Two batteries feed the four motors of a drone through a pair of these parts, one for each pole; 8,000 are needed a year. Each collects two battery leads of up to 140 A and feeds four arm leads of 63 A, two toward each end, and one board lead of 13 A. All leads end in M5 ring lugs, fitted from above through a hatch, with no room for a spanner below.

It stands on two insulating posts with M5 threads, 80 mm apart and 16 mm high. The other pole's part lies parallel, 54 mm away between centre lines, and at least 20 mm of air must stay between them. The bay is closed, but damp air gets in.

Two arm leads at one end draw 2 × 63 = 126 A past a post hole, so that is the section to size. Flat copper of 32 x 3 mm keeps (32 - 5.5) × 3 = 80 mm² there, or 1.6 A/mm², which stays cool without a fan. The width leaves 22 mm to the other pole.

Copper flat is sawn to 132 mm and drilled in a jig; no shape is needed that would call for a press tool. The arm terminals sit in pairs at the ends, 16 mm apart, the battery terminals 20 mm either side of the middle, and the board's halfway along. Their 6.4 mm holes take pressed-in M5 nuts, so each lug is fastened from above with one hand.

CAD program (build123d, mm):

```python
"""Bus bar."""

import math
from collections import namedtuple
from build123d import *

Z = Vector(0, 0, 1)
CLEAR = {3: 3.4, 4: 4.5, 5: 5.5, 6: 6.6, 8: 9}  # ISO 273 medium
BUS_SIZE = (32, 132, 3)
BUS_POSTS = (-40, 40)
BUS_STUDS = [(8, 58), (-8, 58), (-8, -58), (8, -58), (-6, 20), (-6, -20), (8, 0)]  # four arms, two packs, the board
Drilling = namedtuple("Drilling", "at along d depth tap thread ream flat", defaults=(0, 0, False, False))


def sin(angle):
    return math.sin(math.radians(angle))


def tan(angle):
    return math.tan(math.radians(angle))


def level(z):
    """The sketch plane (x, y) at a height."""
    return Plane.XY.offset(z)


def outline(points, plane):
    """A sketch through corners (u, v) or (u, v, radius)."""
    spots, ends = [Vector(*p[:2]) for p in points], []
    for k, (spot, point) in enumerate(zip(spots, points)):
        radius = point[2] if len(point) > 2 else 0
        back, on = (spots[k - 1] - spot).normalized(), (spots[(k + 1) % len(spots)] - spot).normalized()
        half = back.get_angle(on) / 2
        ends.append([spot + back * radius / tan(half), spot + (back + on).normalized() * (radius / sin(half) - radius), spot + on * radius / tan(half)] if radius > 0 else [spot])
    edges = []
    for here, there in zip(ends, ends[1:] + ends[:1]):
        if len(here) == 3:
            edges.append(Edge.make_three_point_arc(*here))
        if (there[0] - here[-1]).length > 1e-6:
            edges.append(Edge.make_line(here[-1], there[0]))
    return plane * Face(Wire(edges))


def oblong(u0, u1, v0, v1, radius=0):
    return [(u0, v0, radius), (u1, v0, radius), (u1, v1, radius), (u0, v1, radius)]


def centred(length, width, radius=0):
    return oblong(-length / 2, length / 2, -width / 2, width / 2, radius)


def pad(sketch, way, draft=0, mode=Mode.ADD):
    """Extrudes a sketch by a vector; with draft it narrows on the way."""
    extrude(sketch if sketch.normal_at().dot(way) > 0 else Face(sketch.mirror(Plane(sketch)).wrapped), way.length, dir=way.normalized(), taper=draft, mode=mode)


def turned(points, at=(0, 0, 0), way=Z, mode=Mode.ADD):
    """Revolves corners (radius, height) about an axis."""
    way = way.normalized()
    out = Plane(at, z_dir=way).x_dir.rotate(Axis((0, 0, 0), way), 37)
    revolve(outline(points, Plane(at, x_dir=out, z_dir=out.cross(way))), Axis(at, way), mode=mode)


def drilled(at, along, d, depth):
    return Drilling(Vector(at), along, d, depth)


def drill(holes):
    """Cuts holes as drill, reamer, spot facer and tap leave them."""
    tools = []
    for hole in holes:
        mouth = [(hole.tap / 2, -1), (hole.tap / 2, hole.thread), (hole.d / 2, hole.thread)] if hole.tap else [(hole.d / 2, -1)]
        with BuildPart(mode=Mode.PRIVATE) as tool:
            turned([(0, -1), *mouth, (hole.d / 2, hole.depth), (0, hole.depth + (0 if hole.flat else 0.3 * hole.d))], hole.at, hole.along)
        tools.append(tool.part)
    for tool in tools:
        add(tool, mode=Mode.SUBTRACT)


BUS_HOLES = [*(drilled((0, y, BUS_SIZE[2]), -Z, CLEAR[5], 4) for y in BUS_POSTS), *(drilled((x, y, BUS_SIZE[2]), -Z, 6.4, 4) for x, y in BUS_STUDS)]

with BuildPart() as bar:
    pad(outline(centred(*BUS_SIZE[:2]), level(0)), Z * BUS_SIZE[2])
    drill(BUS_HOLES)

result = bar.part
```
